Something has to end the swing of a toy's hind legs at 28°, at both ends. Each leg turns on a rod beside a wooden body side 2.5 mm thick, with a gap of 0.3 mm between them. The side has a window about the rod's centre, from 8.5 to 18 mm radius and 78° wide, with radial end faces. The part belongs to the leg, whose face has a seat 0.3 mm deep for it; it works inside this window and mustn't come out on the far side. A child leaning on the toy puts about 45 N on it, square to a radial end face. It's fitted at our works, not by the child, and can't be seen in use. Two go in each toy, 40,000 a year.

A window of 78° and a swing of 28° leave 50° for the stop. It is a sector with radial ends, so it meets the window's ends face to face. Its radii of 9 and 17.5 mm leave 0.5 mm to the window inside and outside, so only the ends touch.

It is cut by laser from 2.5 mm plywood and left bare, as it is hidden and has to take glue. Set 0.3 mm into the leg and across the 0.3 mm gap, it reaches 1.9 mm into the window and stays 0.6 mm short of the far face.

The end bears on 8.5 × 1.9 mm = 16 mm², so 45 N gives 2.8 N/mm². A pin in the same window would touch along a line and dent the wood. The broad sector also gives the glue 98 mm², with a shear of only 0.5 N/mm², so no screw is needed.

The part in CadQuery (millimetres):

```python
"""Hip stop. The two take what the toy's air drive, or a hand on its rump, puts on the legs at either end of their swing."""

from math import cos, radians, sin
import cadquery as cq

PLY = 2.5
STOP_RADII = (9, 17.5)
STOP_ARC = 50


def polar(r, angle, centre=(0, 0)):
    return (centre[0] + r * cos(radians(angle)), centre[1] + r * sin(radians(angle)))


def stop_sector(start, end, room=0):
    """A band about the hip from one angle to the other, with so much room inside and outside the hip stop."""
    inner, outer = STOP_RADII[0] - room, STOP_RADII[1] + room
    middle = (start + end) / 2
    return (
        cq.Workplane("XY")
        .moveTo(*polar(inner, start))
        .lineTo(*polar(outer, start))
        .threePointArc(polar(outer, middle), polar(outer, end))
        .lineTo(*polar(inner, end))
        .threePointArc(polar(inner, middle), polar(inner, start))
        .close()
    )


result = stop_sector(-STOP_ARC / 2, STOP_ARC / 2).extrude(PLY / 2, both=True)
```
